- Drives one jaw of a haptic gripper; two face each other across one pinion. Datum: the point where pinion axis and jaw axis cross at right angles.
- Pinion: 20 straight teeth, module 0.8, pressure angle 20 degrees, face 5 mm. The jaw turns at half its speed.
- Carrier: a flat seat 6.5 mm from the datum and 21.6 mm across, with a spigot 10.5 mm across and 3.5 mm high. On the side away from the mesh, an arm 10 mm wide runs out level with the seat.
- Torque: 0.97 N m in a full pinch, 1.94 N m if the other jaw is free, each for a second at most; lasting, 0.45 N m at most.
- The jaw swings 42 degrees. From mid-sector, the contact wanders from 2 degrees one way to 40 the other.
- Opposite the mesh, the jaw's arm screws must be reached past the wheel, from 14.5 mm radius outward.
- Low friction and little play; greased, open to room air. Twenty a year.

Half speed from 20 teeth means 40 teeth on a 32 mm pitch circle. The teeth taper to the datum, with 0.06 mm of backlash.

The jaw only swings, so a full ring of teeth is not needed. The wheel keeps 19, or 85.5 degrees to each side, which leaves 45 degrees spare at the widest position. The rest is cut down to 11 mm radius, clear of the arm screws and of the arm itself: the teeth stand 1.25 mm past the seat, and would strike it.

The worst tooth load is 1940 / 13.8 = 141 N at mid-face. It bends a tooth with about 141 / (5 x 0.69 x 0.43) = 95 MPa, which is little for C45. The flanks are the harder test. There 150 N presses on 5 mm of face, between curves of 2.6 and 10.5 mm radius: sqrt(0.175 x 30 x 206000 x (1/2.6 + 1/10.5)) = 720 MPa, or 510 in a full pinch and 350 at the lasting torque. Unhardened C45 bears some 470 MPa without end, and about 750 for 100,000 loads. So it will do while the peaks stay short and few, and hardening cannot warp the teeth; where peaks are frequent, the flanks must be watched for pitting.

The bore centres the wheel on the spigot. Three M2 screws with sunk heads hold it down, and a 2.5 mm dowel at 8 mm radius takes the torque: 242 N, or 49 MPa in shear. The blank is turned; sector and teeth are milled on an indexing fixture, since twenty a year pay for no special gear machine.

CAD program (FreeCAD, mm):

```python
"""Bevel wheel."""

import FreeCAD as App
import Part
from FreeCAD import Vector
from math import acos, atan2, cos, hypot, pi, radians, sin, sqrt, tan

M2 = 2
CLEAR = {M2: 2.2}  # ISO 273, fine
PAN_BORE = 3.8
DOWEL_D = 2.5
EDGE = 0.3
MODULE, PINION_TEETH, WHEEL_TEETH, PRESSURE, FACE, BACKLASH = 0.8, 20, 40, 20, 5, 0.06
CONE = MODULE / 2 * hypot(PINION_TEETH, WHEEL_TEETH)
ADDENDUM, DEDENDUM = MODULE, 1.25 * MODULE
SECTOR_TEETH, WHEEL_FLOOR, WHEEL_BACK, WHEEL_CUT_R, WHEEL_FILLET = 19, 6.5, 10, 11, 4
SECTOR = SECTOR_TEETH * 180 / WHEEL_TEETH  # to each side
WHEEL_PIN_R, WHEEL_SINK = 8, 1.4
WHEEL_SCREWS = (-14, 106, 226)
WHEEL_DOWEL = 16
SPIGOT_D = 10.5

ORIGIN, Z = Vector(0, 0, 0), Vector(0, 0, 1)


def polar(radius, angle, z=0):
    return Vector(radius * cos(radians(angle)), radius * sin(radians(angle)), z)


def turned(points):
    """Half a section through (radius, z), revolved about Z."""
    # drawn on the -x side, so that the seam stays clear of the teeth
    half = [Vector(-r, 0, z) for r, z in points]
    return Part.Face(Part.makePolygon(half + half[:1])).revolve(ORIGIN, Z, 360)


def cone_angle(teeth):
    return atan2(teeth, PINION_TEETH + WHEEL_TEETH - teeth)


def cone_point(teeth, height, distance=CONE):
    """(radius, z) at a height over the pitch cone, measured at the heel and shrinking toward the apex."""
    angle, share = cone_angle(teeth), distance / CONE
    return share * (CONE * sin(angle) + height * cos(angle)), share * (CONE * cos(angle) - height * sin(angle))


def flank(teeth, steps=6):
    """One side of a tooth gap at the heel, root to over the tip: (half width, height), an involute on the back cone."""
    pitch = MODULE * teeth / 2 / cos(cone_angle(teeth))
    base, root, top = pitch * cos(radians(PRESSURE)), pitch - DEDENDUM, pitch + 1.2 * ADDENDUM
    roll = lambda r: sqrt(max(r * r / base ** 2 - 1, 0)) - acos(min(base / r, 1))
    points = []
    for radius in (root + (top - root) * k / steps for k in range(steps + 1)):
        angle = (pi * MODULE + BACKLASH) / 4 / pitch + roll(radius) - roll(pitch)
        points.append((radius * sin(angle), radius * cos(angle) - pitch))
    return points


def spline(points):
    curve = Part.BSplineCurve()
    curve.interpolate(points)
    return curve.toShape()


def tooth_gap(teeth):
    """The gap that lies toward +x, tapering to the apex."""
    sections = []
    for distance in (CONE - FACE - 1, CONE + 0.3):
        side = []
        for w, h in flank(teeth):
            r, z = cone_point(teeth, h, distance)
            side.append(Vector(r, w * distance / CONE, z))
        other = [Vector(p.x, -p.y, p.z) for p in side]
        sections.append(Part.Wire([
            spline(side),
            Part.makeLine(side[-1], other[-1]),
            spline(other[::-1]),
            Part.makeLine(other[0], side[0]),
        ]))
    return Part.makeLoft(sections, True, True)


def wheel_profile():
    slope = tan(cone_angle(WHEEL_TEETH))
    toe, heel = cone_point(WHEEL_TEETH, ADDENDUM, CONE - FACE), cone_point(WHEEL_TEETH, ADDENDUM)
    bore = SPIGOT_D / 2
    return [(bore, WHEEL_FLOOR + EDGE), (bore + EDGE, WHEEL_FLOOR), (toe[0] - (WHEEL_FLOOR - toe[1]) / slope, WHEEL_FLOOR), toe, heel,
            (heel[0] - (WHEEL_BACK - heel[1]) / slope, WHEEL_BACK), (bore, WHEEL_BACK)]


def wheel_outline():
    """The sector, and the cut-down rest that lets the arm pass."""
    reach = 1.1 * CONE
    sector = Part.makeCylinder(reach, WHEEL_BACK, ORIGIN, Z, 2 * SECTOR).rotated(ORIGIN, Z, -SECTOR)
    outline = sector.fuse(Part.makeCylinder(WHEEL_CUT_R, WHEEL_BACK)).removeSplitter()
    corners = [e for e in outline.Edges
               if abs(hypot(e.CenterOfMass.x, e.CenterOfMass.y) - WHEEL_CUT_R) < 1e-3]
    return outline.makeFillet(WHEEL_FILLET, corners)


WHEEL_GAPS = [-SECTOR + k * 360 / WHEEL_TEETH for k in range(SECTOR_TEETH + 1)]

gap = tooth_gap(WHEEL_TEETH)
wheel = turned(wheel_profile()).common(wheel_outline())

rest = Part.makePolygon([ORIGIN, polar(CONE, SECTOR), Vector(-CONE, CONE, 0), Vector(-CONE, -CONE, 0),
                         polar(CONE, -SECTOR), ORIGIN])
wheel = wheel.cut(Part.Face(rest).extrude(Vector(0, 0, WHEEL_FLOOR)))  # no rim beyond the last tooth

wheel = wheel.cut([gap.rotated(ORIGIN, Z, a) for a in WHEEL_GAPS])

holes = []
for a in WHEEL_SCREWS:
    holes.append(Part.makeCylinder(CLEAR[M2] / 2, WHEEL_BACK + 1, polar(WHEEL_PIN_R, a)))
    holes.append(Part.makeCylinder(PAN_BORE / 2, WHEEL_SINK + 1, polar(WHEEL_PIN_R, a, WHEEL_BACK - WHEEL_SINK)))
holes.append(Part.makeCylinder(DOWEL_D / 2, WHEEL_BACK + 1, polar(WHEEL_PIN_R, WHEEL_DOWEL)))
wheel = wheel.cut(holes)

result = wheel.removeSplitter()
Part.show(result)
```
